- The outer skin of a rover's control panel, on a sloping face of the lid. It keeps water out of two push keys and frames five lamps.
- Datum: the middle lamp, on the lid's outer face.
- Lamps: five in a row at 18 mm pitch. Each is a light pipe with a 2.9 mm stem and a 5 mm round head, bonded on top of this part.
- Keys: centred at x ±34, y −13.5 mm. Each has a 5 mm tip level with the face, in the middle of a 15 mm dish, and moves 0.3 mm.
- A fingertip must work the key through this part with less than about 10 N.
- Rain, dust, sun, gloved hands. IP62.
- 300 a year.

The keys are the likeliest leak, so the film has no opening over them. It has to flex instead, which calls for something thin and tough: polyester, 0.125 mm thick. It must be a UV-stabilised outdoor grade, as plain polyester turns brittle in the sun and would crack over the keys.

Pressed 0.3 mm, the film slopes from the 5 mm tip to the rim of the 15 mm dish, a span of 5 mm. It stretches by about ½ × (0.3 / 5)² = 0.2 %, which polyester takes repeatedly. Film and switch should ask 7 to 9 N, to be tested.

At 100 × 32 mm, centred 1 mm left of the middle lamp and 7.5 mm below it, the film leaves at least 2.5 mm of bonded edge outside each dish. Corners are rounded to 2 mm so that they don't lift.

Five 3.2 mm holes pass the lamp stems. Each 5 mm head overlaps its hole by 0.9 mm all round, enough for a bonded ring. The outline and holes are laser cut, so no die is needed.

The part in CadQuery (millimetres):

```python
"""Panel film."""

import cadquery as cq

PANEL_SIZE = (100, 32)
FILM = 0.125
LAMP_PITCH = 18
LENS_HOLE = 3
LAMPS = [(k * LAMP_PITCH, 0) for k in range(-2, 3)]


film = (
    cq.Workplane("XY")
    .moveTo(-1, -7.5)
    .rect(*PANEL_SIZE)
    .extrude(FILM)
    .edges("|Z")
    .fillet(2)
    .faces(">Z")
    .workplane(origin=(0, 0, 0))
    .pushPoints(LAMPS)
    .hole(LENS_HOLE + 0.2)
)

result = film
```
